- Job: holds a wire feeder's drive in its steel case and insulates it. The drive is live at welding voltage, taken as 100 V at no load.
- Datum: centre of the case's four mounting holes; x across, y to the rear, mm.
- Case: floor 1.5 thick, 204 x 232 clear inside; 6.6 holes at (±80, ±77.5) for M6 screws that go on into the cart's metal.
- Drive, about 5 kg with its rolls and cable receptacle: M5 threads, 11 deep, in its feet at (-9, -46), (43, -46), (-9, 70) and (43, 70).
- Heights: the wire's line is 86.5 above the case's floor and 74.5 above the underside of the drive's feet.
- Metal dust, warmth from the motor, jolts in a truck.
- Quantity: 120 a year.

The two heights leave 12 mm between floor and drive, and that is the plate's thickness. Phenolic laminate insulates, stays stiff when warm and doesn't creep away under screws as a soft plastic would. It comes as plate, so outline and holes are simply milled and drilled.

The plate measures 186 x 175 mm and takes in both hole patterns. The two sets of screws never share a hole. The M6 screws to the cart pass through the corners, and their heads stay 24 mm or more from the drive's feet. The live M5 screws come from below.

Their heads are the critical place, since they face the steel floor. Counterbores 10.5 wide and 6 deep hold them, and a button head 2.75 high then stays 3.25 mm clear of the steel. The 6 mm of laminate left above each head carries the clamping force.

The part in FreeCAD (millimetres):

```python
"""Drive base. The brief's datum lies at x = 105, y = 105.5 here; z is 0 at the plate's underside and points up."""

import FreeCAD as App
import Part
from FreeCAD import Vector

FEEDER_W = 210
FEEDER_L = 235
WIRE_X = 140
DRIVE_BASE = (186, 175, 12)  # the insulating plate under the live wire drive
FEEDER_BOLTS = [(x, y) for x in (25, FEEDER_W - 25) for y in (28, FEEDER_L - 52)]
CLEAR = {3: 3.4, 4: 4.5, 5: 5.5, 6: 6.6, 8: 9, 10: 11, 12: 13.5}
DRIVE_FEET = [(WIRE_X + x, FEEDER_L / 2 + y) for x in (-44, 8) for y in (-58, 58)]


def drive_base_holes():
    """The heads of the live drive's screws lie deep in it, clear of the case."""
    height = DRIVE_BASE[2] + 2
    holes = [Part.makeCylinder(CLEAR[6] / 2, height, Vector(x, y, -1)) for x, y in FEEDER_BOLTS]
    for x, y in DRIVE_FEET:
        shank = Part.makeCylinder(CLEAR[5] / 2, height, Vector(x, y, -1))
        head = Part.makeCylinder(10.5 / 2, 6 + 1, Vector(x, y, -1))
        holes.append(shank.fuse(head))
    return holes


def make_drive_base():
    width, length, thickness = DRIVE_BASE
    x = FEEDER_W / 2
    y = (FEEDER_BOLTS[0][1] + FEEDER_BOLTS[1][1]) / 2
    plate = Part.makeBox(width, length, thickness, Vector(x - width / 2, y - length / 2, 0))
    corners = [e for e in plate.Edges if e.BoundBox.ZLength > thickness / 2]
    plate = plate.makeFillet(6, corners)
    return plate.cut(drive_base_holes()).removeSplitter()


result = make_drive_base()
Part.show(result)
```
